The drone's frame has two aluminium side tubes with a cable duct inside. At each mouth of the duct we need a piece that holds the cable loom in the middle and keeps it off the sawn metal edge.

- Duct: 26 mm wide and 30 mm high inside, with 1 mm corner radii. The piece sits about 10 mm in from the mouth.
- Loom: about 13 mm across, centred in the duct. Its plugs are larger than the loom and are already fitted, so it cannot be threaded through end-on.
- It must stay put under flight vibration without screws or glue.
- Rain, wash water and traces of spray liquid reach it.

Four go into each drone: 120,000 a year.

The piece has to fill a rectangular hole and hold a soft round bundle, so it is a flat rubber plug. EPDM stands up to weather and water. The outline is 27 × 31 mm with 1 mm corners, 0.5 mm over the duct on each side, to stay in by its own squeeze. Die-cut rubber usually scatters by about ±0.5 mm at this size: with an outline only 0.08 mm over the duct, a plug cut 0.5 mm small would be 25.58 mm wide and lie loose in the 26 mm duct. At 27 × 31 mm even the smallest plug is 0.5 mm wider and higher than the duct; the hold must still be tested.

The 13 mm bore matches the loom and leaves 7 mm of rubber at the narrowest place, squeezed to 6.5 mm between the cable and the metal. At 5 mm thick it sits square in the duct. The shape is the same all the way through, so a steel-rule die cuts it from sheet and no mould is needed. A knife slit, not drawn, lets the loom in from the side.

The part in build123d (millimetres):

```python
"""Duct grommet. Grips the loom at each mouth of the duct and keeps it off the sawn edge; its knife slit is left out"""

import math
from build123d import *

Z = Vector(0, 0, 1)
SIDE_W = 30
SIDE_WALL = 2
SIDE_DUCT = 30
CUT = Mode.SUBTRACT


def tan(degrees):
    return math.tan(math.radians(degrees))


def rect(x0, x1, y0, y1, r=0):
    return [(x0, y0, r), (x1, y0, r), (x1, y1, r), (x0, y1, r)]


def corners(points):
    """Each corner with its radius and the unit ways to the corner before and after it."""
    spots = [Vector(p[0], p[1]) for p in points]
    for k, p in enumerate(points):
        yield spots[k], p[2] if len(p) > 2 else 0, (spots[k - 1] - spots[k]).normalized(), (spots[(k + 1) % len(spots)] - spots[k]).normalized()


def outline(points, plane=Plane.XY):
    """A sketch through corners (x, y) or (x, y, radius)."""
    turns, edges = [], []
    for at, r, back, on in corners(points):
        half = math.acos(max(-1, back.dot(on))) / 2
        turns.append((at + back * (r / math.tan(half)), at + (back + on).normalized() * (r / math.sin(half) - r), at + on * (r / math.tan(half))) if r else (at,))
    for turn, following in zip(turns, turns[1:] + turns[:1]):
        if len(turn) > 1:
            edges.append(Edge.make_three_point_arc(*turn))
        if (following[0] - turn[-1]).length > 1e-6:
            edges.append(Edge.make_line(turn[-1], following[0]))
    return plane * Face(Wire(edges))


def inset(points, by):
    """The same corners, with every side moved inward."""
    sense = math.copysign(1, sum(a[0] * b[1] - a[1] * b[0] for a, b in zip(points, points[1:] + points[:1])))
    moved = []
    for at, r, back, on in corners(points):
        turn = on.cross(back).Z * sense
        to = at + (back + on) * (by / turn)
        moved.append((to.X, to.Y, max(r - math.copysign(1, turn) * by, 0.2) if r else 0))
    return moved


def pad(points, plane, height, draft=0, mode=Mode.ADD):
    """An extrusion that narrows by its draft."""
    if not draft:
        return extrude(outline(points, plane), height, dir=plane.z_dir, mode=mode)
    return loft([outline(points, plane), outline(inset(points, abs(height) * tan(draft)), plane.offset(height))], ruled=True, mode=mode)


def turned(profile, at=(0, 0, 0), along=Z, mode=Mode.ADD):
    """A revolved profile of (radius, height) corners."""
    plane = Plane(Vector(at), z_dir=Vector(along))
    return revolve(outline(profile, Plane(plane.origin, plane.x_dir, -plane.y_dir)), Axis(plane.origin, plane.z_dir), mode=mode)


def peg(at, along, d, length, draft=0, mode=Mode.ADD):
    """A round boss or pocket that narrows by its draft."""
    return turned([(0, 0), (d / 2, 0), (d / 2 - length * tan(draft), length), (0, length)], at, along, mode)


GROMMET_T = 5
GROMMET_BORE = 13
GROMMET_SIZE = (SIDE_W - 2 * SIDE_WALL + 1, SIDE_DUCT + 1)  # over the duct by twice the 0.5 mm that die-cut rubber may come out small
GROMMET_OUTLINE = rect(*(side * size / 2 for size in GROMMET_SIZE for side in (-1, 1)), 1)

with BuildPart() as grommet:
    pad(GROMMET_OUTLINE, Plane.XY, GROMMET_T)
    peg((0, 0, 0), Z, GROMMET_BORE, GROMMET_T, mode=CUT)

result = grommet.part
```
